An aerial socket stands on each rear shoulder of a robot's 3.5 mm ABS body, and the thin plastic needs backing from below. From the socket's axis, its 16 mm threaded body passes through the shoulder, and four M3 screws sit on an 18.2 mm square. The flat underside reaches 14 mm inboard, 22 outboard, 20 forward and 49 to the rear before the skin curves away. A person may push the aerial's foot sideways with 50 N, 155 mm above the shoulder. The two shoulders mirror each other, and 200 plates are needed a year.

The push makes 50 × 0.155 = 7.8 N m, which the socket's small flange would put into a patch of plastic. A bonded plate spreads it over nearly the whole width of the shoulder, towards the walls on both sides.

I use 3 mm aluminium, 49 × 33 mm, laser cut. It reaches 13 mm inboard and 20 outboard, just short of the curves, and extends further to the rear, where there is room. Beside the 16.5 mm hole, (49 − 16.5) × 3 mm of metal remains. With half the moment going to each side, that section sees about 80 MPa, well under yield.

The plate is flat, without countersinks, so the same piece turned over fits the other shoulder. The four socket screws pass through 3.4 mm holes and clamp skin and plate together.

CAD program (OpenSCAD, mm):

```openscad
// Antenna plate. Hands a push on the antenna to the shoulder's two walls.

$fn = 96;

N_HOLES = 18.2;
N_THREAD = 16;
ANTENNA_PLATE_T = 3;
CLEAR_M3 = 3.4;

module oblong(x0, x1, y0, y1, r = 0) {
    offset(r = r)
        offset(delta = -r)
            translate([x0, y0])
                square([x1 - x0, y1 - y0]);
}

module plate() {
    linear_extrude(height = ANTENNA_PLATE_T)
        difference() {
            oblong(-33, 16, -13, 20, 4);
            circle(r = N_THREAD / 2 + 0.25);
            for (x = [-1, 1], y = [-1, 1])
                translate([x, y] * N_HOLES / 2)
                    circle(d = CLEAR_M3);
        }
}

plate();
```
